Design the band that runs round a belt drive on a mower's deck and keeps hands and grass out. Take the point on the deck under the engine shaft as datum. The engine shaft is 133 mm above it. The pump shaft is 335 mm ahead and 77 mm up, and moves another 11 mm forward when the belt is tensioned. Over the belt both pulleys measure 150 mm, and they are 35 mm wide.

The band's inner edge starts 12 mm inside the pulleys' inner faces, where a fixed shield stands between the engine and the pump's bracket. The bracket ends 70 mm ahead of the pump shaft and 62 mm above it. A flat sheet will be welded to the band's outer edge, at least 3 mm beyond the pulleys. The heads of the pulleys' end screws stand out 2.3 mm. The deck has 6.6 mm holes 117 mm behind the datum and 452 mm ahead of it, 13 mm outward from the pulleys' inner faces, reached only from below. The guard comes off for each belt change. We make 150 a year.

A strip of constant width needs no cutting, so I bend it from 50.8 × 3 mm flat bar in S235. It covers the 35 mm pulleys with 12 mm inside and nearly 4 mm outside. Only 1.5 mm of that is left over the heads of the end screws, so the side sheet must be flat to 1 mm there once it is welded.

Seven bends take it from foot to foot, all with a 6.5 mm inside radius so that one tool makes them. The line follows the belt: up behind the engine pulley, level over it, then sloping down to the lower pump pulley. The closest place is the front slope, with 12 mm to the belt as drawn and about 5 mm with the pump fully forward.

The two feet turn outward by 32 mm. Each is drilled 8.7 mm for an M6 clinch nut, because the screws come up through the deck and nobody should have to hold a nut above. Before the guard can be drawn off outward, the hood's left shell must come off, and then its post 250 mm ahead of the datum, which stands 2 mm outside the side sheet. The band is powder coated with its side sheet.

Beside the pump the band can't close the belt's inner side itself, because a sheet there would catch behind the belt when the guard is drawn off outward. With only the fixed shield and the bracket, a gap of 16 mm stays between the band and the engine's rear shoulder, one of up to 43 mm between the top of the pump's bracket and the band, and one of 26 mm between the bracket and the front upright. The notch in the shield's front edge, into which a pump screw slides back for a belt change, leaves a hole of 25 × 20 mm beside the bracket. Fingers reach the running belt or its pulley through all four.

So I ask the deck's designer for two things. One is another 3 mm plate in line with the fixed shield, from 30 to 93 mm behind the datum. A corner sheet on the band would pass the belt there too, but a plate on the deck leaves the band a plain strip. The other is a longer shield: it must run on over the bracket to 428 mm ahead of the datum, with its lower edge 115 mm above the deck, and come down to the deck from 410 mm on. Both reach up to 2 mm under the band. The band suits them as it is, and slides on over their edges. Ahead of the bracket 5 mm stay open, from 405 to 410 mm, which is too narrow for a finger.

I ask the pump bracket's designer for an upright that reaches 40 mm further back, to cover the notch. Until all three are fitted, the belt must not run. The pump can then no longer be lowered straight into place: it is set down 40 mm further inboard and slid outward, with its shaft passing under the shield.

The part in CadQuery (millimetres):

```python
"""Belt guard. x points forward, y outward and z up; the brief's datum is at x = -120, z = 395, and the pulleys' inner faces are at y = 209."""

import cadquery as cq

Z = cq.Vector(0, 0, 1)
CLINCH = {6: (8.7, 11, 4)}  # self-clinching nuts: hole, body, height
DECK_Z = 395
PUMP = cq.Vector(215, 190, 472)
GUARD_Y, GUARD_WIDTH, GUARD_T, GUARD_R, GUARD_FOOT = PUMP.y + 7, 50.8, 3, 8, 32
GUARD_LINE = [(-217, DECK_Z + GUARD_T / 2), (-217, 592), (-189, 620), (-60, 620), (250, 558), (312, 507), (312, DECK_Z + GUARD_T / 2)]  # round both pulleys
GUARD_SCREWS = [(GUARD_LINE[k][0] + s * 20, GUARD_Y + GUARD_WIDTH / 2) for k, s in ((0, -1), (-1, 1))]


def beside(line, t):
    """The corners of a line that runs t to the left of the given one."""
    points = [cq.Vector(*p) for p in line]
    lefts = [Z.cross(b - a).normalized() for a, b in zip(points, points[1:])]
    mitres = [lefts[0], *((a + b) * (1 / (1 + a.dot(b))) for a, b in zip(lefts, lefts[1:])), lefts[-1]]
    return [(p + m * t).toTuple()[:2] for p, m in zip(points, mitres)]


def guard_band():
    """The middle of the flat bar, from foot to foot."""
    (rear, z), (front, _) = GUARD_LINE[0], GUARD_LINE[-1]
    return [(rear - GUARD_FOOT, z), *GUARD_LINE, (front + GUARD_FOOT, z)]


def round_corners(body, corners, r):
    """The body with its edges across the bar rounded at corners (x, z)."""
    edges = [
        body.edges(cq.selectors.NearestToPointSelector((x, GUARD_Y + GUARD_WIDTH / 2, z))).val()
        for x, z in corners
    ]
    return body.newObject(edges).fillet(r)


over = beside(guard_band(), GUARD_T / 2)
under = beside(guard_band(), -GUARD_T / 2)

guard = (
    cq.Workplane("XZ", origin=(0, GUARD_Y, 0))
    .polyline(under + over[::-1])
    .close()
    .extrude(-GUARD_WIDTH)
)

# the feet bend the other way from the rest of the bar
guard = round_corners(guard, [over[1], *under[2:-2], over[-2]], GUARD_R - GUARD_T / 2)
guard = round_corners(guard, [under[1], *over[2:-2], under[-2]], GUARD_R + GUARD_T / 2)

screw_holes = (
    cq.Workplane("XY", origin=(0, 0, DECK_Z))
    .pushPoints(GUARD_SCREWS)
    .circle(CLINCH[6][0] / 2)
    .extrude(GUARD_T)
)

result = guard.cut(screw_holes)
```
